- Closes the outer end of a drone's arm and spreads the light of a position lamp, so that the pilot sees it from the side and from below.
- It plugs into a round bore of 40.3 mm. The arm's tube blocks the bore 10 mm from its mouth.
- Round the mouth, the metal end face is 47 mm across. Below it a flat lug, 24 mm wide, continues down to 33 mm under the bore's centre.
- This metal is a clamp on the tube. A 2 mm slit runs along its whole length, from the bore down through the lug. Before the lens goes in, screws draw the slit to about 1 mm and the bore to about 40 mm.
- The lamp is a round board, 35.6 mm across and 1.6 mm thick, with six white LEDs facing outward. It is fitted from behind, before the lens goes in.
- Must keep out spray and rinse water, and survive knocks in transport.
- 6,000 a year.

Clear and hard to break means polycarbonate, moulded in one piece. Its resistance to pesticide solvents must be checked by a soak test.

A spigot 39.9 mm across and 8 mm long enters the bore and stays 2 mm short of the tube. A 43 mm flange covers the joint and gives sealant a face to bed on. The board slides in from behind and stops on a small ledge where the dome begins, so the LEDs sit at the flange. Water can still come up the clamp's slit and into the bore behind the spigot, where the flange does not stop it. So the back of the board and its solder joints are covered with neutral-cure silicone, 3 mm deep, before the lens goes in. It is an alkoxy grade, which attacks neither polycarbonate nor copper, and the spigot holds it like a cup.

The dome is about 19 mm high with a 2 mm wall. It has 16 sides in stepped rows. The inner and outer faces of each facet are parallel, so if both were polished, light would pass through in its own direction and the dome would not spread it. The mould's core therefore has a matt spark-eroded texture, about Ra 3 µm, where it forms the inside of the dome. That breaks up the six points of light and scatters it sideways. The facets lean by 8 degrees or more, so the texture comes off the core without scuffing.

To show light below, a tab 22 mm wide runs down over the lug, 14 mm past the flange. It takes light at its root, and four ribs on its face scatter it. The tab's end is also the gate.

The part in build123d (millimetres):

```python
"""Lamp lens. z runs outboard from the clamp's end: a spigot, a faceted dome and a tab that throws light downward."""

from math import cos, radians, sin, tan
from build123d import *

DRAFT = 1
TUBE_D = 40
LENS_D, LENS_H, LENS_WALL, LENS_SPIGOT, LENS_FACETS, LENS_ROWS = 43, 20, 2, 8, 16, (0, 18, 36, 54, 72)
LENS_TAB, LENS_TAB_W, LENS_RIBS_X = 14, 22, (-7.5, -2.5, 2.5, 7.5)
LAMP_BOARD_D = 35.6
UP = (0, 0, 1)


def box_corners(x0, x1, y0, y1):
    return [(x0, y0), (x1, y0), (x1, y1), (x0, y1)]


def outline(points, inset=0, radius=0):
    """A polygon, moved inward and with its corners rounded."""
    corners = [Vector(p) for p in points]
    if sum(a.cross(b).Z for a, b in zip(corners, [*corners[1:], corners[0]])) < 0:
        corners.reverse()
    normals = [Vector(UP).cross(b - a).normalized() for a, b in zip(corners, [*corners[1:], corners[0]])]
    face = Face(Wire.make_polygon([p + (m + n) * (inset / (1 + m.dot(n))) for p, m, n in zip(corners, [normals[-1], *normals], normals)]))
    return face.fillet_2d(radius, face.vertices()) if radius else face


def drafted(points, z0, z1, inset=0, radius=0, draft=DRAFT, on=Plane.XY):
    """The two sections of a prism that narrows from z0 toward z1."""
    return [on.offset(z) * outline(points, inset + abs(z - z0) * tan(radians(draft)), radius) for z in (z0, z1)]


def post(x, y, z0, z1, d, draft=DRAFT):
    """A boss or core pin, d across at its tip z1 and thicker toward z0."""
    return Solid.make_cone(d / 2 + abs(z1 - z0) * tan(radians(draft)), d / 2, abs(z1 - z0), Plane((x, y, z0), z_dir=(0, 0, z1 - z0)))


def half_section(points):
    """(radius, z) points, to be revolved about z."""
    return Plane.XZ * outline(points)


r, w, spigot = LENS_D / 2, LENS_WALL, TUBE_D / 2 - 0.05
with BuildPart() as lens:
    revolve(half_section([(0, -LENS_SPIGOT), (spigot - 0.1, -LENS_SPIGOT), (spigot, 0), (r, 0), (r - 0.1, w), (0, w)]), Axis.Z)
    loft(drafted(box_corners(-LENS_TAB_W / 2, LENS_TAB_W / 2, -r - LENS_TAB, -r + 2), 0, 3, radius=3), ruled=True)
    for x in LENS_RIBS_X:
        loft(drafted(box_corners(x - 1.2, x + 1.2, 2 - r - LENS_TAB, -r), 3, 4.5, draft=20), ruled=True)
    for wall, mode in ((0, Mode.ADD), (w, Mode.SUBTRACT)):  # the dome; its inside is matt from the mould, to scatter the light
        for angle in LENS_ROWS:
            with BuildSketch(Plane.XY.offset((LENS_H - wall) * sin(radians(angle)))):
                RegularPolygon((r - 2.5 - wall) * cos(radians(angle)), LENS_FACETS)
        loft(ruled=True, mode=mode)
    add(post(0, 0, -LENS_SPIGOT, 0, LAMP_BOARD_D + 0.3), mode=Mode.SUBTRACT)  # room for the board and the silicone on its back

result = lens.part
```
